A fitter's detector reads this floating electrode to learn whether a 24 kV elbow is live, which takes at least 1 pF to the conductor. It lies in insulating rubber on an axis square to the cable: from the cable axis, the live surface is at 14 mm, and the rubber post round the electrode, 25 mm across inside an earthed neck, ends at 41 mm. A rubber cap's 10 mm pad, which reaches in to 42.6 mm when free, must press on it to earth it in service. The rubber between may see 16 kV/mm on average at 125 kV impulse, and the electrode has to be held from its outer end while that rubber is injected round it.

At 16 kV/mm, 125 kV needs 7.8 mm of rubber. I leave 8 mm, so the electrode starts 22 mm from the cable axis. A 22 mm disc there has 380 mm² and gives 8.85 × 3 × 380/8 ÷ 1000 = 1.26 pF, or nearer 1.1 pF because the live surface curves away. The disc's front edge has a 2 mm radius to ease the field.

The shape is a spool, turned from aluminium 6061-T6 bar. A 9 mm stem joins the disc to a 15 mm button, and the rubber between the two flanges keys the electrode against pull and push. The button ends at 44 mm, 3 mm proud of the post, so it presses the cap's pad back by 1.4 mm. An M4 thread in its end, 10 mm deep, takes the mould's holder.

The part in OpenSCAD (millimetres):

```openscad
// Test electrode. z = 0 is the disc's front face, 22 mm from the cable axis, and z runs outward to the cap.

$fn = 96;
eps = 0.01;

EDGE_BLEND = 1;
ELECTRODE_L = 22;
ELECTRODE_STEM_R = 4.5;
// over 1 pF to the conductor
PICKUP_R = 11;
PICKUP_T = 3.5;
PICKUP_BLEND = 2;
BUTTON_R = 7.5;
BUTTON_T = 5;
// M4 for the mould's holder
HOLDER_D = 4;
HOLDER_L = 10;
HOLDER_DRILL = 3.3;
HOLDER_DEPTH = 13;
DRILL_POINT = tan(20) / 2;  // height of a 140 degree point, in diameters

// Arcs that round the lower and upper outer corners (x, y) of a half section.
function lower_blend(x, y, r) =
    [for (i = [0 : $fn / 4]) let (a = -90 + i * 360 / $fn) [x - r + r * cos(a), y + r + r * sin(a)]];
function upper_blend(x, y, r) =
    [for (i = [0 : $fn / 4]) let (a = i * 360 / $fn) [x - r + r * cos(a), y - r + r * sin(a)]];

// A hole down from z = 0 that ends in a 140 degree point.
module drilled(d, depth) {
    rotate_extrude()
        polygon([[0, eps], [0, -depth - DRILL_POINT * d], [d / 2, -depth], [d / 2, eps]]);
}

module spool() {
    button_z = ELECTRODE_L - BUTTON_T;
    rotate_extrude()
        polygon(concat(
            [[0, 0]],
            lower_blend(PICKUP_R, 0, PICKUP_BLEND),
            upper_blend(PICKUP_R, PICKUP_T, EDGE_BLEND),
            [[ELECTRODE_STEM_R, PICKUP_T], [ELECTRODE_STEM_R, button_z]],
            lower_blend(BUTTON_R, button_z, EDGE_BLEND),
            upper_blend(BUTTON_R, ELECTRODE_L, EDGE_BLEND),
            [[0, ELECTRODE_L]]
        ));
}

module electrode() {
    difference() {
        spool();
        translate([0, 0, ELECTRODE_L]) {
            drilled(HOLDER_DRILL, HOLDER_DEPTH);
            translate([0, 0, -HOLDER_L])
                cylinder(d = HOLDER_D, h = HOLDER_L + eps);
        }
    }
}

electrode();
```
